Under a tube furnace lies its control cabinet, which also carries it. Design the cabinet's floor, front and rear in one; end plates bring it to 900 mm. It is 500 mm deep and 221 mm high. Positions are from the middle of its underside: x to the right, y to the rear.

- Feet: x ±392, y ±190; M5 screws, tightened from straight above before the furnace goes on.
- Furnace frame: two 20 mm rails on top at y ±210, with M6 bolts from above at x 0 and ±350.
- Load: 84 kg, all on the rear rail if the open lid is pushed back.
- Control panel, 567 × 122 mm: in front, centred 125 mm up.
- Rear cover, 632 × 162 mm: centred 122 mm up, over an opening for wiring.
- Cable glands M20: rear, x ±375, 160 mm up.
- Electrics plate: M5 posts at x 0 and ±425, y −99 and 179.
- Earth stud M4, pressed into the floor: x −350, y −200.

40 a year.

The cabinet is both a housing and the furnace's support, yet must stay open on top for the foot screws. I fold it as a trough from one 1.52 mm DC01 sheet, with six bends, and powder-coat it after the end plates are welded on.

Flanges of 55 mm turn in along the top. They reach under the frame rails and hold press-in M6 nuts. They end at y ±195, so a key still comes straight down on the foot screws at ±190.

If the rear flange alone bore the furnace, 820 N would act 36 mm from its bend. The rear opening leaves 897 − 600 = 297 mm of whole wall to hold it, so that is 820 × 36 / (297 × 1.52² / 6) = 258 MPa, and DC01 may yield from 140 MPa. So the end plates must carry the furnace: the rail lies across their top edges, and 820 N on two edges of 20 × 1.52 mm is 13 MPa.

The window leaves the panel 0.5 mm all round. The rear opening is 600 × 130 mm, which gives its cover a 16 mm lap. The lower edges are chamfered by 30 mm.

CAD program (build123d, mm):

```python
"""Cabinet wrapper."""

from build123d import *

SKIN_T = 1.52
BEND_R = 2
CLEAR = {3: 3.4, 4: 4.5, 5: 5.5, 6: 6.6, 8: 9, 10: 11}
CLINCH_HOLE = {3: 4.2, 4: 5.4, 5: 6.4, 6: 8.7}
STANDOFF_HOLE = {3: 4.2, 5: 7.1}
FEET = [(x, y) for x in (-392, 392) for y in (-190, 190)]
FURNACE_L, FURNACE_D, CHAMFER, CHAMFER_R = 900, 500, 30, 12
CAB_H = 221
CAB_FLANGE = 55
WINDOW_W, WINDOW_H, WINDOW_R, WINDOW_Z = 568, 123, 8, 125
CABINET_EARTH = (-350, -200)
REAR_W, REAR_H, REAR_Z = 600, 130, 122
REAR_HOLES = [(x, z) for x in (-REAR_W / 2 - 9, 0, REAR_W / 2 + 9) for z in (-REAR_H / 2 - 9, REAR_H / 2 + 9)]
LOOP_XS = (-375, 375)
LOOP_Z = 160
CHASSIS_Y = 40
CHASSIS_HOLES = [(x, y) for x in (-425, 425) for y in (-139, 139)] + [(0, 139)]  # the electrics plate is screwed down here
CHASSIS_POSTS = [*CHASSIS_HOLES, (0, -139)]  # the plate only rests on the last
BAR = 20
BED_D = 440
BED_BOLTS = [(x, y) for x in (-350, 0, 350) for y in (-(BED_D - BAR) / 2, (BED_D - BAR) / 2)]
Z = Vector(0, 0, 1)
CUT = Mode.SUBTRACT


def outline(points, plane=Plane.XY):
    """A closed outline; a third number rounds that corner."""
    if sum(a[0] * b[1] - b[0] * a[1] for a, b in zip(points, points[1:] + points[:1])) < 0:
        points = points[::-1]
    with BuildSketch(plane) as sketch:
        Polygon(*[p[:2] for p in points], align=None)
        for u, v, radius in (p for p in points if len(p) > 2):
            fillet(sketch.vertices().sort_by_distance((u, v, 0))[0], radius)
    return sketch.sketch


def folded(line, t, plane):
    """The section of bent sheet. The metal lies left of the line; a third number is that bend's inside radius."""
    spots = [Vector(*p[:2]) for p in line]
    ways = [(b - a).normalized() for a, b in zip(spots, spots[1:])]
    near, far = [], []
    for point, spot, before, after in zip(line, spots, ways[:1] + ways, ways + ways[-1:]):
        other = spot + Z.cross(before + after) * (t / (1 + before.dot(after)))
        radius, turn = point[2] if len(point) > 2 else BEND_R, before.cross(after).Z
        near.append((spot.X, spot.Y) + ((radius + t * (turn > 0),) if abs(turn) > 1e-6 else ()))
        far.append((other.X, other.Y) + ((radius + t * (turn < 0),) if abs(turn) > 1e-6 else ()))
    return outline(near + far[::-1], plane)


def both_sides(half):
    """A line that is symmetric about u = 0, from its second half."""
    return [(-p[0], *p[1:]) for p in half[::-1]] + half


def circles(points, d, plane=Plane.XY):
    with BuildSketch(plane) as sketch:
        with Locations(*points):
            Circle(d / 2)
    return sketch.sketch


def rectangles(points, w, h, radius=0, plane=Plane.XY):
    with BuildSketch(plane) as sketch:
        with Locations(*points):
            RectangleRounded(w, h, radius) if radius else Rectangle(w, h)
    return sketch.sketch


def level(z):
    return Plane.XY.offset(z)


def wall(y):
    """The plane (x, z) at y; it looks to the front."""
    return Plane.XZ.offset(-y)


def pierce(sketch, reach=4):
    """Cuts a sketch out, so far to either side of its plane."""
    extrude(sketch, amount=reach, both=True, mode=CUT)


def trough_line(high, flange):
    """The outside of a wrapper that stands on v = 0, with chamfers below and flanges turned in above."""
    half = FURNACE_D / 2
    return both_sides([(half - CHAMFER, 0, CHAMFER_R), (half, CHAMFER, CHAMFER_R), (half, high, BEND_R), (half - flange, high)])


with BuildPart() as wrapper:
    extrude(folded(trough_line(CAB_H, CAB_FLANGE), SKIN_T, Plane.YZ), amount=FURNACE_L / 2 - SKIN_T, both=True)
    front, rear = wall(-FURNACE_D / 2), wall(FURNACE_D / 2)
    pierce(rectangles([(0, WINDOW_Z)], WINDOW_W, WINDOW_H, WINDOW_R, front))
    pierce(rectangles([(0, REAR_Z)], REAR_W, REAR_H, 6, rear))
    pierce(circles([(x, REAR_Z + z) for x, z in REAR_HOLES], CLINCH_HOLE[4], rear))
    pierce(circles([(x, LOOP_Z) for x in LOOP_XS], 20.4, rear))
    pierce(circles(FEET, CLEAR[6]))
    pierce(circles([(x, CHASSIS_Y + y) for x, y in CHASSIS_POSTS], STANDOFF_HOLE[5]))
    pierce(circles([CABINET_EARTH], 4))
    pierce(circles(BED_BOLTS, CLINCH_HOLE[6], level(CAB_H)))

result = wrapper.part
```
